Background: a rider steers a lifter cart with a tiller arm made of two flat cheeks. This part closes the arm's underside and rear, and ties the cheeks together.

Requirements, from the cheeks' lower rear corner:
- The cheeks are 5 mm steel, with inner faces 50 mm apart.
- Their lower edge runs level for 206 mm. Their rear edge rises 420 mm, leaning back about 4° from upright.
- A 20 x 20 mm sensor flag hangs under the arm, centred 190 mm from the corner. Its root must lie 3 mm above the cheeks' lower edge.
- An 8 mm lead runs up inside the arm.
- A second bent strip, welded between the same cheeks, closes the arm's top and front.
- With the steering motor dead, the rider pushes sideways with about 300 N at the handlebar.
- Outdoor use; 60 a year.

Two faces need closing and they meet at one corner, so one bent strip does both. It is 3 mm S235, laser cut and folded once by 86°, which follows the lean of the rear edge.

The strip is 50 mm wide. It fits between the cheeks, sets their distance during welding and, together with the second strip, makes a closed box that resists the sideways push. The level leg is 192 mm and the rising leg 365 mm.

The strip lies 3 mm inside the lower edge and about 4 to 6 mm inside the rear edge, which leaves a corner for the fillet welds and puts the flag's root at its height. The level leg reaches just past the flag, so the flag is welded to full metal.

The bend has a 4 mm inside radius. An opening of 34 x 44 mm sits 75 mm up the rising leg.

CAD program (FreeCAD, mm):

```python
"""Tiller outer web.

The origin lies midway between the cheeks, on the underside of the level leg's front end: 202 mm ahead of the cheeks' lower rear corner and 3 mm above it. Y leads to the rear, Z up.
"""

import FreeCAD as App
import Part
from FreeCAD import Vector

TILLER_GAP = 50
OUTER_WEB, TILLER_WEB_T, TILLER_WEB_R = (192, 365, 86), 3, 4  # run, rise, turn
X = Vector(1, 0, 0)

run, rise, turn = OUTER_WEB
left, right = -TILLER_GAP / 2, TILLER_GAP / 2
hinge = Vector(0, run, TILLER_WEB_T + TILLER_WEB_R)

# level leg
leg = Part.makeBox(TILLER_GAP, run, TILLER_WEB_T, Vector(left, 0, 0))

# bend
section = Part.Face(Part.makePolygon([
    Vector(left, run, 0),
    Vector(right, run, 0),
    Vector(right, run, TILLER_WEB_T),
    Vector(left, run, TILLER_WEB_T),
    Vector(left, run, 0),
]))
bend = section.revolve(hinge, X, turn)

# flange with its opening, laid out flat and then folded up about the hinge
flange = Part.makeBox(TILLER_GAP, rise, TILLER_WEB_T, Vector(left, run, 0))
opening = Part.makeBox(34, 44, TILLER_WEB_T, Vector(-34 / 2, run + 75 - 44 / 2, 0))
corners = [e for e in opening.Edges if abs(e.Length - TILLER_WEB_T) < 1e-6]
opening = opening.makeFillet(8, corners)
flange = flange.cut(opening)
flange.rotate(hinge, X, turn)

result = leg.multiFuse([bend, flange]).removeSplitter()
Part.show(result)
```
